After eight wires are punched into a network jack, an installer closes the terminals by hand with this piece. It keeps the wires down and lets them be inspected. Datum: centre of the tower-tip plane; x across the rows, y away from the jack, z along the rows; mm.

- Towers: x ±5.1–8.8, z ±8.2.
- Wire slots: z ±2.7 and ±5.8, floors y −5; wires 1.0 thick enter from the middle.
- Wells over the wires: 1.4 wide, x ±5.85–8.15, to y −4.2.
- Metal blades in the wells: 0.4 thick at x ±6.7, tips y −2.5.
- Catch ridges: x ±7.3 rising to ±7.8, backs at y −3.7, in notches 2 wide at z 0.
- Cable: 5–5.5 diameter, leaving along y, already connected; tied elsewhere.
- Indoors, UL 94 V-0.
- 1,000,000 a year.

Inspection calls for a clear piece that can also flex, hence clear PC V0, injection moulded along y.

The cable is already connected, so the 1.3 mm plate has a 4 mm slot open at one end. The jacket squeezes through it into a 5 mm seat, which steadies the cable without clamping it.

Eight ribs, 1.15 mm wide, enter the wells and end at y −4, 1.0 mm above the slot floors. They are stepped to pass the blades with 0.1 mm beside and 0.2 mm above. Inner walls reach the same depth and hold each wire at its entry.

The outer skirts clear the towers by 0.1 mm. In each, two slits free a finger 3.2 mm wide, whose hook catches 0.35 mm behind the ridge. Windows through the plate let the mould form the hooks' backs without slides. The fingers are short, so their strain over the ridges must be tested.

CAD program (FreeCAD, mm):

```python
"""Stuffer cap. Origin on the plate's inner face, at the centre of the cable's seat; x runs across the rows.

TIP_Y, RIDGE_Y and BLADE_TIP_Y count from the jack's front; the towers' tips, at TIP_Y, meet the origin's plane.
"""

import FreeCAD as App
import Part
from FreeCAD import Vector
from math import radians, tan

DRAFT = 0.5
SHUT_OFF = 3  # draft of the edges along which a mould's halves shut on each other
SHUT_LEAN = tan(radians(SHUT_OFF))
EDGE_R = 0.4
PLAY, FIT = 0.05, 0.1  # room on each side: close, and where moulded pieces must go together
BODY_W = 16.4
TIP_Y = 29.5
ROW_IN = 5.1
ROW_MID = 6.7
ROW_OUT = 8.8
SLOT_X = (-5.8, -2.7, 2.7, 5.8)
WELL_W, WELL = 1.4, (5.85, 8.15)  # behind each slot's lips, for the punch tool and the cap's rib
NOTCH_FLOOR = 7.3
RIDGE = 0.5
RIDGE_Y = 25.8
BLADE_T = 0.4
BLADE_TIP_Y = 27
CAP_WALL, CAP_PLATE, CAP_R = 1.2, 1.3, 0.9
CAP_IN = ROW_OUT + FIT
CAP_Z = (-BODY_W / 2 - PLAY - CAP_WALL, 7.5)
SKIRT_L, STUFFER_L, STUFFER_T = 4.9, 4, 1.15
TOOTH_W, TOOTH_L, TOOTH_Z = 1.5, 0.8, 4.3
HOOK_W, HOOK_GRIP, HOOK_BACK = 1.5, 0.35, RIDGE_Y - TIP_Y
FINGER_W, FINGER_SLIT = 3.2, 0.7
CABLE_D, CABLE_SLOT, CABLE_SLOT_Z = 5, 4, -6.5  # a Cat5e jacket of 5 to 5.5 flattens through the slot and sits tight in the seat


def about(width, centre=0):
    """The two sides of a width."""
    return centre - width / 2, centre + width / 2


def pad(x, y, z, taper=DRAFT):
    """A prism that spans x and z at y[0], and narrows by its draft toward y[1]."""
    lean = abs(y[1] - y[0]) * tan(radians(taper))
    (x0, x1), (z0, z1) = sorted(x), sorted(z)
    low, high = (x0, x1, z0, z1), (x0 + lean, x1 - lean, z0 + lean, z1 - lean)
    if y[0] > y[1]:
        low, high = high, low
    return Part.makeWedge(
        low[0], min(y), low[2], high[2], high[0],
        low[1], max(y), low[3], high[3], high[1])


def hook_window(outer):
    """The room behind the right hook, out to x = outer; it widens toward the plate and through it"""
    grow = (CAP_PLATE - HOOK_BACK) * SHUT_LEAN
    return pad((NOTCH_FLOOR - grow, outer + CAP_PLATE * SHUT_LEAN), (CAP_PLATE, HOOK_BACK), about(HOOK_W + 2 * grow), taper=SHUT_OFF)


def both(shapes):
    """The right half's shapes, and their mirror images."""
    return shapes + [shape.mirror(Vector(0, 0, 0), Vector(1, 0, 0)) for shape in shapes]


out, inner = CAP_IN + CAP_WALL, ROW_IN - FIT

# Plate with the cable's notch and seat
outline = [
    (-out, CAP_Z[0]), (out, CAP_Z[0]), (out, CAP_Z[1]), (CABLE_SLOT / 2, CAP_Z[1]),
    (CABLE_SLOT / 2, CABLE_SLOT_Z), (-CABLE_SLOT / 2, CABLE_SLOT_Z),
    (-CABLE_SLOT / 2, CAP_Z[1]), (-out, CAP_Z[1])]
wire = Part.makePolygon([Vector(x, 0, z) for x, z in outline + outline[:1]])
plate = Part.Face(wire).extrude(Vector(0, CAP_PLATE, 0))
for x, z, r in [
    (out, CAP_Z[1], CAP_R),
    (CABLE_SLOT / 2, CAP_Z[1], 1.9),
    (CABLE_SLOT / 2, CABLE_SLOT_Z, CABLE_SLOT / 2 - 0.3),
]:
    corners = [
        e for e in plate.Edges
        if abs(abs(e.CenterOfMass.x) - x) < 0.01 and abs(e.CenterOfMass.z - z) < 0.01]
    plate = plate.makeFillet(r, corners)
rim = [
    e for e in plate.Edges
    if e.CenterOfMass.y > CAP_PLATE - 0.01 and e.CenterOfMass.z > CAP_Z[0] + 0.01]
plate = plate.makeFillet(0.6, rim)
plate = plate.cut(Part.makeCylinder(CABLE_D / 2, CAP_PLATE, Vector(0, 0, 0), Vector(0, 1, 0)))

# End wall, inner wall, and the skirt with its four teeth
end_wall = pad((-out, out), (0, -SKIRT_L), (CAP_Z[0], CAP_Z[0] + CAP_WALL))
inner_wall = pad((inner - CAP_WALL, inner), (0, -STUFFER_L), CAP_Z)
skirt = pad((CAP_IN, out), (0, -SKIRT_L - TOOTH_L), CAP_Z)
gaps = [(CAP_Z[0] + TOOTH_W, -TOOTH_Z - TOOTH_W / 2), about(2 * TOOTH_Z - TOOTH_W), (TOOTH_Z + TOOTH_W / 2, CAP_Z[1] - TOOTH_W)]
for z in gaps:
    skirt = skirt.cut(pad((CAP_IN, out), (-SKIRT_L - TOOTH_L, -SKIRT_L), z, taper=0))
tooth_edges = [
    e for e in skirt.Edges
    if e.BoundBox.YMax < -SKIRT_L - TOOTH_L + 0.01 and e.BoundBox.ZLength < 0.01]
skirt = skirt.makeFillet(EDGE_R, tooth_edges)

# Stuffer ribs, stepped to pass the blades: each wire is held down by its rib and by the inner wall
ribs = []
for z in SLOT_X:
    rib = pad((WELL[0] + FIT, WELL[1] - FIT), (0, -STUFFER_L), about(STUFFER_T, z))
    step = pad((ROW_IN, ROW_MID + BLADE_T / 2 + FIT), (-STUFFER_L, BLADE_TIP_Y - TIP_Y + 0.2), about(WELL_W, z), taper=0)
    ribs.append(rib.cut(step))

# Hook on a slit finger, and the window behind it
for s in (-1, 1):
    skirt = skirt.cut(pad((CAP_IN - PLAY, out + PLAY), (-SKIRT_L, 0), (s * FINGER_W / 2, s * (FINGER_W / 2 + FINGER_SLIT))))
tip, root = NOTCH_FLOOR + RIDGE - HOOK_GRIP, out - CAP_WALL / 2
profile = [(root, HOOK_BACK), (tip, HOOK_BACK), (tip, HOOK_BACK - 0.2), (tip + 0.4, -SKIRT_L), (root, -SKIRT_L)]
wire = Part.makePolygon([Vector(x, y, -HOOK_W / 2) for x, y in profile + profile[:1]])
hook = Part.Face(wire).extrude(Vector(0, 0, HOOK_W))
window = hook_window(CAP_IN)
recess = pad((NOTCH_FLOOR, out), (CAP_PLATE, CAP_PLATE / 2), about(HOOK_W), taper=0)

# Both halves
for opening in both([window, recess]):
    plate = plate.cut(opening)
result = plate.multiFuse([end_wall] + both([inner_wall, skirt, hook] + ribs)).removeSplitter()
Part.show(result)
```
